- Hand lever of a toggle latch that clamps a fan case onto its filter tray. Datum: the pivot's axis, 8.5 mm outside the case wall; x outwards, z up.
- Latch base: two ears, 17.6 mm over their outsides, reach 4.7 mm from the axis and take a 3 mm pin. The base's floor is at x = -7 and runs from z = -10 to 55.
- Wire loop, 3 mm: its ends turn inward into the lever from both sides. Shut, the base stops them at x = 0, z = 15. The loop's bar then hooks the tray at x = -4, z = -28.6.
- Pull in the loop: 845 N over four latches, 211 N; up to 422 N while only two are shut.
- The lever must hold itself shut, and stop by itself a little beyond 90° when opened.
- A finger must get behind it; it may pull with 50 N.
- Wiped with 70% isopropanol, uncoated.
- 8,000 a year.

A channel straddles the ears and gives the pin and the loop two supports each. I stamp it from 1 mm stainless steel 304 in a progressive die, which 8,000 a year justify. The cheeks are 18 mm apart inside, 0.2 mm clear of each ear. The web's inner face is 5.5 mm from the pivot, so it swings past the ears.

The loop's holes are 15 mm from the pivot. The line from hook to pivot leans atan(4 / 28.6) = 8°, so the shut lever is 8° past dead centre and the pull keeps it there. Each hole bears at most 211 N on 3 × 1 mm, or 70 MPa.

Below the pivot the web runs on for 7 mm. This tail meets the base's floor at about 96° and stops the lever.

Shut, the lever leans 6° towards the wall. Its 16 mm wide finger tab is therefore kicked out by 25°, which leaves 9.5 mm behind its tip. At 50 N the tab's root sees 50 × 6.5 / (16 × 1² / 6) = 122 MPa, below yield.

The part in OpenSCAD (millimetres):

```openscad
// Latch lever. A channel about its pivot. Open, its tail stands on the base.

$fn = 96;
eps = 0.01;

SHEET = 1;  // folds have an inside radius of one thickness
THICK_SHEET = 1.5;
BEND = 2 * SHEET;
PIVOT_X = 8.5;
PIN_HOLE = 3.2;
LATCH_W = 20;
EAR_R = 4.5;
LEVER_WEB = 6.5;
LEVER_TAIL = 7;
LEVER_L = 44;
LEVER_TIP = 5;
LEVER_TILT = 6;
LEVER_KICK = 25;
CRANK = 15;

function turned(p, a) = [p.x * cos(a) - p.y * sin(a), p.x * sin(a) + p.y * cos(a)];
function heading(p, q) = atan2(q.y - p.y, q.x - p.x);
function left(a) = [-sin(a), cos(a)];

// One face of a bent sheet, at a depth below its outside.
function bent_face(corners, t, depth) =
    let (last = len(corners) - 1)
    [
        corners[0] + depth * left(heading(corners[0], corners[1])),
        for (i = [1 : last - 1])
            let (
                way_in = heading(corners[i - 1], corners[i]),
                turn = (heading(corners[i], corners[i + 1]) - way_in + 360) % 360,
                setback = 2 * t * tan(turn / 2),
                centre = corners[i] - setback * [cos(way_in), sin(way_in)] + 2 * t * left(way_in),
                steps = ceil($fn * turn / 360)
            )
            for (k = [0 : steps])
                centre - (2 * t - depth) * left(way_in + turn * k / steps),
        corners[last] + depth * left(heading(corners[last - 1], corners[last]))
    ];

// Section of even thickness whose outside runs anticlockwise through the corners.
module bent(corners, t = SHEET) {
    outside = bent_face(corners, t, 0);
    inside = bent_face(corners, t, t);
    polygon(concat(outside, [for (i = [len(inside) - 1 : -1 : 0]) inside[i]]));
}

crank = turned([0, CRANK], -LEVER_TILT);
heel = turned([THICK_SHEET - PIVOT_X, CRANK - 2], -LEVER_TILT);
toe = turned([THICK_SHEET - PIVOT_X, CRANK + 6], -LEVER_TILT);
cheek_end = LEVER_L - BEND;
y = LATCH_W / 2;
knee = [LEVER_WEB - SHEET, LEVER_L];

// Side outline; it runs past the web, so that only the free corners are round.
module cheek() {
    past_web = LEVER_WEB + 5;
    offset(r = 2) offset(delta = -2)
        polygon([
            [past_web, -LEVER_TAIL], [past_web, cheek_end], [LEVER_WEB - 5, cheek_end],
            toe, heel, [-EAR_R, -LEVER_TAIL]
        ]);
}

module lever() {
    difference() {
        union() {
            intersection() {
                linear_extrude(2 * LEVER_L, center = true)
                    bent([[-PIVOT_X, -y], [LEVER_WEB, -y], [LEVER_WEB, y], [-PIVOT_X, y]]);
                rotate([90, 0, 0])
                    linear_extrude(LATCH_W + 2, center = true)
                        cheek();
            }
            // finger tab
            rotate([90, 0, 0])
                linear_extrude(2 * (y - BEND), center = true)
                    bent([knee + turned([0, LEVER_TIP], -LEVER_KICK), knee, [knee.x, cheek_end - eps]]);
        }
        for (p = [[0, 0], crank])
            rotate([90, 0, 0])
                translate(p)
                    cylinder(d = PIN_HOLE, h = LATCH_W + 2, center = true);
    }
}

lever();
```
